Two 1 kg graphics cards in a tower server plug sideways into a small upright board, and this part carries that board and ties it to the chassis. With x from the chassis front, y from the open side and z from the ground, the board's back is at y = 129.1, with screws at x = 490 and 603, z = 352 and 392, and plugs up to 9.9 high around x = 470, z = 338 to 379. The lower card's underside is at z = 328.3; the chassis wall's face is at y = 199, with screw holes at x = 342 and 378, z = 429.5; behind x = 431 a supply bay comes down to z = 418.5, and its rear lip, at x = 639 to 640, to z = 412. A hanger from the roof lands at x = 338.5, y = 25 and 42, a rear bracket joins at x = 622, z = 345 and 395, and a card-holding arm hooks in at x = 323, y = 14.5 and is screwed at z = 428.5; 20,000 a year.

About 20 N of cards hangs in front of the board, so I make an angle: an upright at y = 138.6 behind the board and a shelf at z = 324.5 under the cards, folded from one 1 mm galvanised sheet. Each leg stiffens the other. The shelf clears the lower card by 3.3 and takes the hanger's rivets and a slot for the arm.

Pressed-in standoffs hold the board 9 off the upright. Its tallest plug needs 9.9, so a window of 31.5 x 66 lets plugs and cables through.

Ahead of the supply bay the upright rises to z = 437.5 and turns over to the chassis wall, where a 15 flange has tapped collars for two screws. Farther back it stops at 413, below the bay. At the rear it runs on to x = 651.5, past the bracket's rivets, and stops at 411, 1 below the bay's lip.

It is pierced and blanked from coil, folded, and brushed on its edges.

The part in FreeCAD (millimetres):

```python
"""Riser tray."""

import math

import FreeCAD as App
import Part
from FreeCAD import Vector

T = 1
H = T / 2
BEND = 1.5 * T  # middle radius of a bend
RELIEF = BEND + H  # a free edge stands so far behind the flange beside it
EDGE = 0.2  # break of the cut edges that a hand meets; a panel is blanked without it, then brushed
FLANGE, LAP = 15, 8  # width of a riveted flange, and its line of rivets
RIVET_HOLE, M3, COLLAR = 3.3, 3, 1.1
M3_POST = 4.2
REAR = 652.5
WALL = 199.5
INNER = WALL - T  # flanges that lie on the board wall
TAB_Y = 109.1
RISER_Z, RISER_TOP, RISER_WALL, RISER_LEDGE = 324.5, 437.5, 630, 15.5
GPU_Y = RISER_LEDGE - H + TAB_Y
RISER_BOARD_Y, RISER_T = GPU_Y + 3.4, 1.6
RISER_Y = RISER_BOARD_Y + RISER_T + 10 - H
RISER_SCREWS = [(x, z) for x in (490, 603) for z in (352, 392)]
ARM_X = (317, 329)
ARM_Y = RISER_LEDGE - T
ARM_Z = 420.5
HANGER_X = 330.5
HANGER_Y = (17, 50)


def block(x0, x1, y0, y1, z0, z1):
    return Part.makeBox(x1 - x0, y1 - y0, z1 - z0, Vector(x0, y0, z0))


def sheet(x0, x1, outline):
    """Outline of (y, z) points, extruded along x; a quarter bend leads to a point that also gives a centre."""
    edges = []
    start = Vector(x0, *outline[-1][:2])
    for y, z, *centre in outline:
        end = Vector(x0, y, z)
        if centre:
            c = Vector(x0, *centre)
            middle = c + (start + end - c * 2) * math.sqrt(0.5)
            edges.append(Part.Arc(start, middle, end).toShape())
        else:
            edges.append(Part.LineSegment(start, end).toShape())
        start = end
    return Part.Face(Part.Wire(edges)).extrude(Vector(x1 - x0, 0, 0))


def side_pins(places, diameter, y, length, direction=1):
    """Cylinders along y at (x, z) places."""
    return [
        Part.makeCylinder(diameter / 2, length, Vector(x, y, z), Vector(0, direction, 0))
        for x, z in places
    ]


# floor and upright of the tray
centre = (RISER_Y - BEND, RISER_Z + BEND)
tray = sheet(316, 628, [
    (9, RISER_Z - H),
    (RISER_Y - BEND, RISER_Z - H),
    (RISER_Y + H, RISER_Z + BEND, *centre),
    (RISER_Y + H, 413),
    (RISER_Y - H, 413),
    (RISER_Y - H, RISER_Z + BEND),
    (RISER_Y - BEND, RISER_Z + H, *centre),
    (9, RISER_Z + H),
])
tray = tray.fuse(block(620, REAR - T, RISER_Y - H, RISER_Y + H, RISER_Z + 3.5, 411))  # closes the side of the space between the rear bracket and the chassis's rear wall
tray = tray.fuse(block(316, 428, RISER_Y - H, RISER_Y + H, 400, RISER_TOP - RELIEF))

# arm to the board wall, with its flange
near = (RISER_Y + BEND, RISER_TOP - BEND)
far = (INNER - BEND, RISER_TOP - BEND)
arm = sheet(332, 390, [
    (RISER_Y - H, 420),
    (RISER_Y - H, RISER_TOP - BEND),
    (RISER_Y + BEND, RISER_TOP + H, *near),
    (INNER - BEND, RISER_TOP + H),
    (INNER + H, RISER_TOP - BEND, *far),
    (INNER + H, RISER_TOP - FLANGE),
    (INNER - H, RISER_TOP - FLANGE),
    (INNER - H, RISER_TOP - BEND),
    (INNER - BEND, RISER_TOP - H, *far),
    (RISER_Y + BEND, RISER_TOP - H),
    (RISER_Y + H, RISER_TOP - BEND, *near),
    (RISER_Y + H, 420),
])
tray = tray.fuse(arm)

window = block(452, 483.5, RISER_Y - T, RISER_Y + T, 331, 397)
window = window.makeFillet(3, [e for e in window.Edges if e.BoundBox.YLength > T])
tray = tray.cut(window).removeSplitter()

# break the cut edges, but not the bend lines or the corners across the sheet
bend_lines = [
    e
    for f in tray.Faces if isinstance(f.Surface, Part.Cylinder)
    for e in f.Edges if isinstance(e.Curve, Part.Line)
]
tray = tray.makeChamfer(EDGE, [
    e for e in tray.Edges
    if abs(e.Length - T) > 1e-6 and not any(e.isSame(b) for b in bend_lines)
])

# riser board posts and the slot for the holder arm
tray = tray.cut(side_pins(RISER_SCREWS, M3_POST, RISER_Y - T, 2 * T))
tray = tray.cut(block(ARM_X[0] + 1.8, ARM_X[1] - 1.8, ARM_Y - 0.65, ARM_Y + 0.65, RISER_Z - T, RISER_Z + T))

# rivet holes for the riser bracket and the card guide
bracket_rivets = [(RISER_WALL - LAP, z) for z in (345, 395)]
guide_rivets = [(HANGER_X + LAP, y) for y in (HANGER_Y[0] + LAP, HANGER_Y[1] - LAP)]
tray = tray.cut(side_pins(bracket_rivets, RIVET_HOLE, RISER_Y - T, 2 * T))
tray = tray.cut([Part.makeCylinder(RIVET_HOLE / 2, 2 * T, Vector(x, y, RISER_Z - T)) for x, y in guide_rivets])

# tapped M3 collars for the board wall and the holder arm
wall_screws = [(x, RISER_TOP - LAP) for x in (342, 378)]
arm_screw = [(sum(ARM_X) / 2, ARM_Z + LAP)]
for y, places, direction in (
    (INNER + H, wall_screws, -1),
    (RISER_Y - H, arm_screw, 1),
):
    tray = tray.fuse(side_pins(places, M3 + T, y, T + COLLAR, direction))
    tray = tray.cut(side_pins(places, M3, y, T + COLLAR, direction))

result = tray.removeSplitter()
Part.show(result)
```
